A single-use filter unit is pushed by hand onto a steel head, and this ring holds it there. Heights are in mm from the lower face of the ring's groove in the head.

The groove's floor is 45 across and the groove is 5 high. The face below it is 52.2 across; the guide above it is 50.1 across.

The unit's skirt is 53 outside and 50.6 inside, flaring to 51 over its last 0.5. It must come to rest at 3, carried by the ring alone.

The room inside the skirt is closed elsewhere by a seal on the unit's outlet. Air trapped there has to escape as the unit goes on.

Pushing on, outlet seal included, stays under 50 N. Another 40 N may press on the unit's rim, 33 off the axis. The ring comes off without tools and is autoclaved at 121 °C. We need 1,000 a year.

Holding a plain plastic skirt by friction calls for a soft part, and this one also sees 121 °C, so it is compression moulded in silicone.

Its bore is 44.6 mm, a little under the groove's 45 mm, so it sits tight. Fitting it over the 50.1 mm guide stretches it by 12%, which fingers can do.

The lower 3 mm is a ledge 52 mm across, on which the skirt stands. Above it the ring is moulded 50.5 mm across. Stretched onto the groove's floor it grows to about 50.9 mm, 0.3 mm more than the skirt's bore, and that squeeze holds the unit. The top 0.6 mm tapers to 50.0 mm and leads into the skirt's 51 mm mouth.

A face moulded at 50.9 mm would squeeze too much, because it grows to 51.3 mm. That is 0.33 mm a side, or 11% of the ring's 3.1 mm thickness, which gives about 0.27 MPa in silicone of 50 Shore A (modulus about 2.5 MPa). Over a band some 1.5 mm high that is 63 N, and at a dry friction of 0.8 the skirt would need about 50 N before the outlet seal adds its share.

By the same sum the 50.5 mm face presses with about 0.115 MPa over a band some 1.2 mm high. That is 22 N, and the skirt needs about 18 N. The outlet seal is a 7 x 1.5 mm O-ring, which presses with about 1 N/mm round the 24 mm of the outlet and at a friction of 0.5 adds 12 N. Pushing on then takes about 30 N, under the limit of 50 N.

The lighter grip still keeps the unit from tipping off. 40 N on its rim presses 7 mm outside the ledge's edge and tips it with 280 N mm, while the grip's 18 N, 26 mm from that edge, resists with about 470 N mm.

A notch 3 mm wide cuts through the gripping face and 0.8 mm into the ledge. Air leaves through it under the skirt's end, so none is compressed below the unit.

The ring only gets narrower upward. The mould can therefore part at the lower face, and flash stays off the grip.

The model, in build123d:

```python
"""Unit ring."""

from build123d import *

UNIT_D = 53
UNIT_WALL = 1.2
UNIT_RING_D = 45
UNIT_RING_H = 5
UNIT_RING_STEP = 3
UNIT_BORE = UNIT_D - 2 * UNIT_WALL


def shape(points, plane=Plane.XY):
    """A polygon; a third number rounds that corner."""
    with BuildSketch(plane) as s:
        Polygon(*[p[:2] for p in points], align=None)
        for x, y, r in (p for p in points if len(p) == 3):
            fillet(s.vertices().sort_by_distance((x, y, 0))[0], r)
    return s.sketch


def profile(points):
    """The half section of a round piece, from (diameter, z) points."""
    return shape([(d / 2, *rest) for d, *rest in points], Plane.XZ)


bore, grip = UNIT_RING_D - 0.4, UNIT_BORE - 0.1  # stretched onto the groove's floor, the grip grows by 0.4
with BuildPart() as p:
    revolve(profile([(bore, 0), (UNIT_D - 1, 0), (UNIT_D - 1, UNIT_RING_STEP), (grip, UNIT_RING_STEP),
                     (grip, UNIT_RING_H - 0.6), (UNIT_BORE - 0.6, UNIT_RING_H), (bore, UNIT_RING_H)]), Axis.Z)
    with Locations((0, UNIT_BORE / 2 - 0.8, UNIT_RING_STEP - 0.8)):  # vents the dry room under the unit
        Box(3, 3, UNIT_RING_H, align=(Align.CENTER, Align.MIN, Align.MIN), mode=Mode.SUBTRACT)

result = p.part
```
